Needed: the front bearing carrier of a 12,000 r/min motor inside a sealed tube of 47 mm bore. The datum is the front end of the motor frame (45 mm bore, 46.8 mm outside). Distances run forward, angles are seen from the front.
- Ball bearing 8 × 19 × 6 from 7.5 to 13.5 mm, with a 1 mm wave washer (25 N) in front.
- Sensor board, 35.4 mm across, its front face at 7 mm, on two M2 screws at 15 mm radius, 0° and 180°.
- Three M2.5 × 60 screws at 20.3 mm radius, from 90°, pull this part to threads that start 44.5 mm behind the datum.
- Heat sink on a face at 16 mm: a 13.95 × 1 mm pilot and three M2.5 screws at 13.7 mm radius, from 90°.
- A 12 × 5.2 mm plug sits at 14.6 mm radius, 270°, from 9.5 mm forward. It goes in from the side, 6.3 mm further back, and is then pushed forward into its socket. Its three wires and two thermistor leads come from the motor behind, and pass this part with their plugs on.
- Five sensor wires pass at 15 mm radius, 30°, in a 10 × 5 mm sleeve.
- It passes motor heat to the tube. 350 a year.

Heat points to aluminium, and nearly every face is round, so I turn it from 6061-T6 bar and then drill, tap and slot it. A 44.97 mm spigot, 2.5 mm long, centres it in the frame. The 46.8 mm outside leaves 0.1 mm of air to the tube.

The bearing seat is 7.5 mm deep, for bearing and wave washer. The 1.5 mm lip in front has a 14 mm bore, which also centres the heat sink. Behind the seat a 36.6 mm skirt houses the sensor board.

The plug needs the boldest cut: a side bay 15 mm wide, with its floor 11.3 mm from the axis. That leaves 1.8 mm round the bearing. The bay is 14 mm deep from the front, so the spigot stays a full ring. The long screws' heads sit in pockets open to the rim, at 9 mm, which gives 6.5 mm of thread. A 10 × 5 mm slot passes the sensor wires.

The part in CadQuery (millimetres):

```python
"""Front shield. z points forward from the spigot's rear end, so the datum, the frame's front end, is at z = 2.5."""

import cadquery as cq

SEAM = 0.2  # edge break at each seam
LEAD_IN = 0.3
M2 = 2
M2_5 = 2.5
M3 = 3
CLEARANCE = {M2: 2.2, M2_5: 2.7, M3: 3.4}  # ISO 273
BORE = 47
MOTOR_BEARING = (8, 19, 6)
FRAME_D = 46.8
FRAME_BORE = 45
SHIELD_SPIGOT_L, SHIELD_PLAY = 2.5, 0.03
TIE_SCREWS = 3
TIE_R = 20.3
TIE_ANGLE = 90
TIE_SEAT = 11.5
HEAD_BORE = 5
SKIRT_BORE, FRONT_SKIRT_L, FRONT_SEAT_L, FRONT_SHIELD_L, FRONT_SHIELD_BORE = 36.6, 9.5, 7.5, 18.5, 14
HALL_SCREWS = 2
HALL_SCREW_R = 15
SINK_SCREW_R = 13.7
POSTS = 3
POST_ANGLE = 90
BAY_ANGLE, BAY_W, BAY_FLOOR_R, BAY_CORNER_R, BAY_L = 270, 15, 11.3, 3, 14
HALL_WAY_ANGLE = 30
HALL_WINDOW_R = 15
HALL_WINDOW = (10, 5)


def at_corners(*corners):
    """A filter for the round edges of a turned piece. Each corner is (diameter, z)."""
    def matches(edge):
        return edge.geomType() == "CIRCLE" and any(
            abs(edge.radius() - d / 2) < 1e-4 and abs(edge.Center().z - z) < 1e-4 for d, z in corners)
    return matches


def holes(diameter, radius, count, angle=0):
    """Cutters for a circle of through holes."""
    return (
        cq.Workplane("XY")
        .polarArray(radius, angle, 360, count)
        .circle(diameter / 2)
        .extrude(FRONT_SHIELD_L)
    )


def bay():
    return (
        cq.Workplane("XY")
        .box(BORE / 2, BAY_W, BAY_L, centered=(False, True, False))
        .edges("|Z").fillet(BAY_CORNER_R)
        .translate((BAY_FLOOR_R, 0, FRONT_SHIELD_L - BAY_L))
        .rotate((0, 0, 0), (0, 0, 1), BAY_ANGLE)
    )


spigot_d, seat_d, lip = FRAME_BORE - SHIELD_PLAY, MOTOR_BEARING[1], FRONT_SKIRT_L + FRONT_SEAT_L
body = (
    cq.Workplane("XZ")
    .polyline([
        (SKIRT_BORE / 2, 0), (spigot_d / 2, 0), (spigot_d / 2, SHIELD_SPIGOT_L), (FRAME_D / 2, SHIELD_SPIGOT_L),
        (FRAME_D / 2, FRONT_SHIELD_L), (FRONT_SHIELD_BORE / 2, FRONT_SHIELD_L),
        (FRONT_SHIELD_BORE / 2, lip), (seat_d / 2, lip), (seat_d / 2, FRONT_SKIRT_L), (SKIRT_BORE / 2, FRONT_SKIRT_L),
    ])
    .close()
    .revolve(360, (0, 0, 0), (0, 1, 0))
    .edges().filter(at_corners(
        (spigot_d, 0), (FRAME_D, FRONT_SHIELD_L), (FRONT_SHIELD_BORE, FRONT_SHIELD_L), (seat_d, FRONT_SKIRT_L)))
    .chamfer(LEAD_IN)
    .edges().filter(at_corners((FRAME_D, SHIELD_SPIGOT_L))).chamfer(SEAM)
    .edges().filter(at_corners((SKIRT_BORE, FRONT_SKIRT_L))).fillet(0.5)
)

# pockets for the screw heads, open to the rim
pockets = (
    cq.Workplane("XY", origin=(0, 0, TIE_SEAT))
    .polarArray(TIE_R + HEAD_BORE / 2, TIE_ANGLE, 360, TIE_SCREWS)
    .slot2D(2 * HEAD_BORE, HEAD_BORE)
    .extrude(FRONT_SHIELD_L)
)
hall_window = (
    cq.Workplane("XY")
    .center(HALL_WINDOW_R, 0)
    .slot2D(*HALL_WINDOW, 90)
    .extrude(FRONT_SHIELD_L)
    .rotate((0, 0, 0), (0, 0, 1), HALL_WAY_ANGLE)
)

result = (
    body
    .cut(holes(CLEARANCE[M2_5], TIE_R, TIE_SCREWS, TIE_ANGLE))
    .cut(pockets)
    .cut(holes(M2_5, SINK_SCREW_R, POSTS, POST_ANGLE))
    .cut(holes(M2, HALL_SCREW_R, HALL_SCREWS))
    .cut(hall_window)
    .cut(bay())
)
```
